- Holds a leg bracket between two upright bulkheads, in front of a lander's cone-shaped body.
- Datum: the lander's vertical axis and the ground; X runs outward midway between the bulkheads.
- Bulkheads: two flat faces, each opening 10 degrees from X, 180 mm apart at X = 657. Each has three 9 mm holes at X = 657, heights 300, 328 and 356.
- Bracket: flat back at X = 670, centred at height 318, with four blind M8 holes at ±58 across and ±22 up. Its screws come from behind.
- Cone: outer radius 625 at height 220, shrinking 0.353 mm per mm of height. It is rolled sheet, true to a few tenths. A welded seam runs up it midway between the bulkheads, and is dressed flush behind the plate. Four 11 mm holes lie at ±21 and ±63 across; their axes pass X = 609 at height 265.5 and rise 19 degrees going outward.
- Load: the legs pull the bracket sideways, round the cone, with up to 20 kN at X = 712, height 318.
- Four a year.

The 20 kN acts square to thin bulkheads, which are weak that way. The cone is stiff along its own surface, so the plate has to reach it.

That makes an L: a 25.4 mm upright for the bracket, and a shelf about 38 mm thick that runs back to the cone. Four M10 threads, 25 mm deep, take the screws from inside, at 20 / 4 = 5 kN each in shear. The pull acts 712 - 609 = 103 mm in front of them and 318 - 265.5 = 52.5 mm above them, which is √(103² + 52.5²) = 116 mm away, so it also turns the plate, with 20 × 0.116 = 2.32 kN·m. The bulkheads are stiff in their own plane and take that at the plate's ends: 2.32 / 0.18 = 12.9 kN each, or 4.3 kN on each of three M8 screws.

I saw it from 76.2 × 120.65 mm 6061-T6 bar, with both ends mitred at 10 degrees. The step and the curved saddle are milled in one set-up, so they agree with each other. The saddle stands 0.15 mm off the cone, for liquid shim to fill the sheet's unevenness.

The shelf's top lies 32 mm below the bracket's centre, which leaves 3.5 mm under the heads of the lower bracket screws. Each end has three M8 threads, 18 mm deep.

The model, in build123d:

```python
"""Root plate. Ties a pair of bulkheads together, and carries a leg bracket. Its shelf reaches back to the cone, and is the shear plate.

The part's origin lies in the middle of the upright, 657.3 out from the lander's axis and 318 above the ground. Here X runs across, Y outward and Z up.
"""

from math import cos, degrees, hypot, radians, sin, tan
from build123d import *

PLATE = 6.35
HEAVY = 9.53
CLEAR = {3: 3.2, 4: 4.5, 5: 5.5, 6: 6.6, 8: 9, 10: 11, 12: 12.5}
PITCH = {3: 0.5, 4: 0.7, 5: 0.8, 6: 1, 8: 1.25, 10: 1.5, 12: 1.75, 16: 2}
WELD_GAP = 0.04
DECK_T = 25.4
DECK_TOP = 918
DECK_UNDER = DECK_TOP - DECK_T
RING_Z = 208
LOWER_R0, LOWER_R1, LOWER_T = 625, 390, PLATE
LOWER_Z0, LOWER_Z1 = RING_Z + HEAVY + WELD_GAP, DECK_UNDER - PLATE - WELD_GAP
BULKHEAD_ANGLE = 10
BULKHEAD_T = PLATE
GAUGE = 19
RIVET_PITCH = 50.8
CONE_ANGLE = (670, [k * RIVET_PITCH for k in range(7)], [(k + 0.5) * RIVET_PITCH for k in range(6)], GAUGE)
ROOT_AT, ROOT_Z, ROOT_TOP = 670, 318, 50.8
ROOT_T, ROOT_SCREWS, ROOT_SCREW_THREAD = 25.4, (-18, 10, 38), 18
ROOT_BAR, SHELF_TOP, SHELF_FILLET, SHELF_THREAD = (76.2, 120.65), -32, 3, 25
TIE_BOLTS = (21, 63)
SHIM = 0.15  # the shelf is bedded on liquid shim, where the cone's seam is dressed flush
BLOCK_BOLT = (58, 22)
X, Y, Z = Vector(1, 0, 0), Vector(0, 1, 0), Vector(0, 0, 1)


def frame(origin, z_dir, x_dir=None):
    return Plane(origin, x_dir=x_dir, z_dir=z_dir).location


def turned(angle):
    return Location((0, 0, 0), (0, 0, angle))


def both_sides(places):
    return sorted({hand * place for place in places for hand in (-1, 1)})


def bore(at, d, depth):
    """A plain hole down the Z axis of a place."""
    add(Solid.make_cylinder(d / 2, depth, Plane(at * Pos(0, 0, -depth))), mode=Mode.SUBTRACT)


def drill_depth(size, depth):
    return depth + 3 * PITCH[size]


def tapped(holes):
    """Blind tapped holes (place, size, thread depth), each with its core hole and drill point."""
    cutters = []
    for at, size, depth in holes:
        core, floor = (size - PITCH[size]) / 2, drill_depth(size, depth)
        half = [(0, 0), (size / 2, 0), (size / 2, -depth), (core, -depth), (core, -floor), (0, -floor - core / tan(radians(59)))]
        cutters.append(at * Solid.revolve(Face(Wire.make_polygon([(r, 0, z) for r, z in half])), 360, Axis.Z))
    add(cutters, mode=Mode.SUBTRACT)


class Cone:
    """A sheet cone between two levels. Its outer face runs from radius r0 to r1; its edges are square."""

    def __init__(self, r0, z0, r1, z1, t):
        self.t, lip = t, t * abs(r1 - r0) / hypot(r1 - r0, z1 - z0)
        self.low, self.high = Vector(r0, 0, z0 + lip * (r1 < r0)), Vector(r1, 0, z1 - lip * (r1 > r0))
        self.slant, self.up = (self.high - self.low).length, (self.high - self.low).normalized()
        self.normal = Y.cross(self.up)

    def at(self, angle, slant):
        """On the outer face: X up the slope, Z outward."""
        return turned(angle) * frame(self.low + self.up * slant, self.normal, self.up)

    def radius(self, z, offset=0):
        """Of the outer face, or of a face that far outside it."""
        return self.low.X + ((z - self.low.Z) * self.up.X + offset) / self.up.Z

    def core(self, offset):
        """All that lies within such a face."""
        z0, z1 = self.low.Z - self.t, self.high.Z
        return Solid.make_cone(self.radius(z0, offset), self.radius(z1, offset), z1 - z0, Plane((0, 0, z0), -X, Z))

    def half_arc(self, count):
        return 180 / count - degrees(WELD_GAP / 2 / self.low.X)

    def wall(self, count):
        inward = self.normal * -self.t
        return Face(Wire.make_polygon([self.low, self.high, self.high + inward, self.low + inward])).rotate(Axis.Z, -self.half_arc(count))


LOWER_CONE = Cone(LOWER_R0, LOWER_Z0, LOWER_R1, LOWER_Z1, LOWER_T)
ROOT_PLATE = frame((ROOT_AT - ROOT_T / 2, 0, ROOT_Z), Z, -Y)
ROOT_HALF = (ROOT_AT - ROOT_T / 2) * tan(radians(BULKHEAD_ANGLE)) - (GAUGE + BULKHEAD_T) / cos(radians(BULKHEAD_ANGLE))


def root_ends(hand):
    """Tapped holes in one mitred end of a root plate."""
    outward = (hand * cos(radians(BULKHEAD_ANGLE)), -sin(radians(BULKHEAD_ANGLE)), 0)
    return [(frame((hand * ROOT_HALF, 0, z), outward), 8, ROOT_SCREW_THREAD) for z in ROOT_SCREWS]


TIE_SLANT = LOWER_CONE.slant / 2 - max(CONE_ANGLE[1])
SHELF_FACE = SHIM


def tie_bolts(depth):
    """Their axes, Z inward, that far inside the plane that touches the cone."""
    return [LOWER_CONE.at(0, TIE_SLANT) * frame((0, y, -depth), -Z) for y in both_sides(TIE_BOLTS)]


def tie_bolt_mouths(offset):
    """Where their holes begin in a face that far outside the cone."""
    radius = LOWER_CONE.at(0, TIE_SLANT).position.X / LOWER_CONE.up.Z
    return [at * Pos(0, 0, (abs(at.position.Y) + CLEAR[10] / 2) ** 2 / (2 * radius)) for at in tie_bolts(-offset)]


def root_bores():
    return [frame((x * BLOCK_BOLT[0], ROOT_T / 2, z * BLOCK_BOLT[1]), Y) for x in (-1, 1) for z in (-1, 1)]


def root_holes():
    shelf = [(ROOT_PLATE.inverse() * at, 10, SHELF_THREAD) for at in tie_bolt_mouths(SHELF_FACE)]
    return root_ends(-1) + root_ends(1) + shelf


(depth, height), front = ROOT_BAR, ROOT_T / 2
with BuildPart() as plate:
    with BuildSketch(Plane.XY.offset(ROOT_TOP)):
        with Locations((0, front - depth / 2)):
            Trapezoid(2 * ROOT_HALF + ROOT_T * tan(radians(BULKHEAD_ANGLE)), depth, 90 - BULKHEAD_ANGLE, rotation=180)
    extrude(amount=-height)
    with BuildSketch(Plane.YZ):
        with Locations((-front, SHELF_TOP)):
            RectangleRounded(depth, height, SHELF_FILLET, align=(Align.MAX, Align.MIN))
    extrude(amount=ROOT_HALF, both=True, mode=Mode.SUBTRACT)
    add(ROOT_PLATE.inverse() * LOWER_CONE.core(SHELF_FACE), mode=Mode.SUBTRACT)
    for at in root_bores():
        bore(at, CLEAR[8], ROOT_T)
    tapped(root_holes())

result = plate.part
```
